One end of a foam cutter's hot wire hangs on this carriage, which climbs two shafts. 60 a year.

Datum: lead screw's axis at wire height; x along the table, y away from it, z up.
- Shafts: 20 mm, at x = ±46. Screw: 12 mm.
- Two 8 mm guide plates and the drive nut fasten with M4 screws, 33 x 19 about the screw.
- Wire pin: x = -30, z = 0, in a wall whose table side is at y = -32. Insulators enter from both sides, with spigots 6.95 across and 1.3 long. Pull 26 N towards the table.
- Stop rings, 24 mm outside, on the shaft at x = 46 meet it at z = ±69. A switch at x = -22, y = 20 senses its underside.
- A cable chain, 22 wide, ends at y = 112 on a face at x = 38, with M3 screws at z = 43 and 55.
- A mast fills x = -36 to -16, y = 77 to 132.

The stops fix the height at 138, and the guide plates want to be as far apart as that allows. So I fold 3 mm S355 into a C: a face towards the table, a flange above and below for the plates, and two return lips, 44 mm at their deepest, that stiffen them. The plates' middles are then 124 apart with the pin midway, so each takes half of the 26 N.

The shafts pass through 21 mm holes, clear of the steel but small enough for the 24 mm stop rings to bear on the flanges. The pin's hole is 7 mm, and the 3 mm wall leaves 0.4 between the insulators' spigots.

The chain needs a face far outside the C. The upper lip runs out into an arm 24 high, bent outwards at x = 38 and so well clear of the mast. It comes from the same blank, and its holes are tapped M3. To free it, the upper lip is cut down to 32 mm in its middle and ends at x = 26, so the upper flange has no lip beside the shaft at x = 46; the lower lip is 44 mm all along. The face and lips also have spare holes and holes for cable ties.

The model, in OpenSCAD:

```openscad
// Far Y carriage. Folded C about the Y screw, its face toward the table (-y); the upper lip runs out into the chain's arm.

$fn = 96;
eps = 0.01;

ENDS = [-1, 1];
THICK = 3;
CLEAR_4 = 4.5;
CLEAR_6 = 6.6;
UNIT_Y = 840;
SCREW_OFFSET = 18;
TOWER_Y = UNIT_Y + SCREW_OFFSET;
SHAFT = 20;
Y_SHAFTS = 92;
TOWER_W = 64;
LIFT_L = 126;
LIFT_H = 138;
LIFT_LIP = 44;
PIN_X = -30;
PIN_HOLE = 7;
SCREW_HOLE = 15.5;
NUT_BOLTS = [33, 19];
LINK_H = 18;
LINK_W = 22;
END_HOLES = [15, 27];
CHAIN_Y = 970;
Y_CHAIN_MOVING = [47, 70];
ARM_X = Y_CHAIN_MOVING[0] - LINK_H / 2;
ARM_Z = Y_CHAIN_MOVING[1] - (END_HOLES[0] + END_HOLES[1]) / 2;
ARM_H = 24;

a = TOWER_W / 2;
h = LIFT_H / 2;
lip = LIFT_H / 2 - LIFT_LIP;
arm_end = CHAIN_Y + LINK_W / 2 - TOWER_Y;
root = ARM_X - 12;
under = ARM_Z - ARM_H / 2;

// Closed section of sheet with square bends, between two opposite outer corners.
module folded(low, high) {
    module core()
        translate(low + 2 * THICK * [1, 1])
            square(high - low - 4 * THICK * [1, 1]);
    difference() {
        offset(r = 2 * THICK) core();
        offset(r = THICK) core();
    }
}

// Waste outside a rounded corner at the origin, with the metal toward +x +y.
module corner(r) {
    difference() {
        translate([-eps, -eps]) square(r + eps);
        translate([r, r]) circle(r);
    }
}

// A YZ profile, extruded from x0 to x1.
module along_x(x0, x1)
    translate([x0, 0, 0]) rotate([90, 0, 90]) linear_extrude(x1 - x0) children();

// An XZ profile, extruded from y0 to y1.
module along_y(y0, y1)
    translate([0, y1, 0]) rotate([90, 0, 0]) linear_extrude(y1 - y0) children();

module relief() {
    r = 25;
    tangent = r * tan(atan2(under - lip + 1, 32 - 14) / 2);
    hull() {
        polygon([[-32, lip - 1], [LIFT_L, lip - 1], [LIFT_L, under]]);
        translate([-14 + tangent, under - r]) circle(r);
    }
    translate([root, lip]) square([LIFT_L - root, h + 1 - lip]);
}

module channel() {
    difference() {
        along_x(-LIFT_L / 2, LIFT_L / 2)
            difference() {
                folded([-a, -h], [a, h]);
                translate([0, -lip]) square([a + 1, 2 * lip]);
            }
        along_y(a - 3 * THICK, a + eps) relief();
        along_y(a - THICK - eps, a + eps)
            for (c = [[-LIFT_L / 2, lip, 0], [-LIFT_L / 2, -lip, -90], [LIFT_L / 2, -lip, 180]])
                translate([c[0], c[1]]) rotate(c[2]) corner(6);
    }
}

module arm() {
    difference() {
        translate([0, 0, under])
            linear_extrude(ARM_H)
                intersection() {
                    folded([0, a - THICK], [ARM_X, 2 * arm_end]);
                    translate([root - eps, 0]) square([ARM_X, arm_end]);
                }
        along_x(0, ARM_X + eps) {
            translate([arm_end, under]) rotate(90) corner(3);
            translate([arm_end, under + ARM_H]) rotate(180) corner(3);
        }
    }
}

difference() {
    union() {
        channel();
        arm();
    }

    // Y shafts, Y screw and guide plates
    translate([0, 0, -h - eps])
        linear_extrude(LIFT_H + 2 * eps) {
            circle(d = SCREW_HOLE);
            for (e = ENDS)
                translate([e * Y_SHAFTS / 2, 0]) circle(SHAFT / 2 + 0.5);
            for (i = ENDS, j = ENDS)
                translate([i * NUT_BOLTS[0] / 2, j * NUT_BOLTS[1] / 2]) circle(d = CLEAR_4);
        }

    // the wire pin, and spare holes
    along_y(-a - eps, 0) {
        translate([PIN_X, 0]) circle(d = PIN_HOLE);
        translate([27, 0]) circle(d = CLEAR_6);
        // x, span, diameter
        for (s = [[-26, 60, 14], [27, 95, 17], [43, 95, 3.5], [51, 95, 3.5], [-34, 95, 3.5]], e = ENDS)
            translate([s[0], e * s[1] / 2]) circle(d = s[2]);
    }

    // tie holes in the lips
    along_y(0, a + eps)
        for (p = [[-48, 47], [-48, -47], [-22, -33], [20, 51], [33, -47]])
            translate(p) circle(d = CLEAR_4);

    // chain's end holes
    along_x(0, ARM_X + eps)
        for (z = END_HOLES)
            translate([CHAIN_Y - TOWER_Y, Y_CHAIN_MOVING[1] - z]) circle(d = 3);
}
```
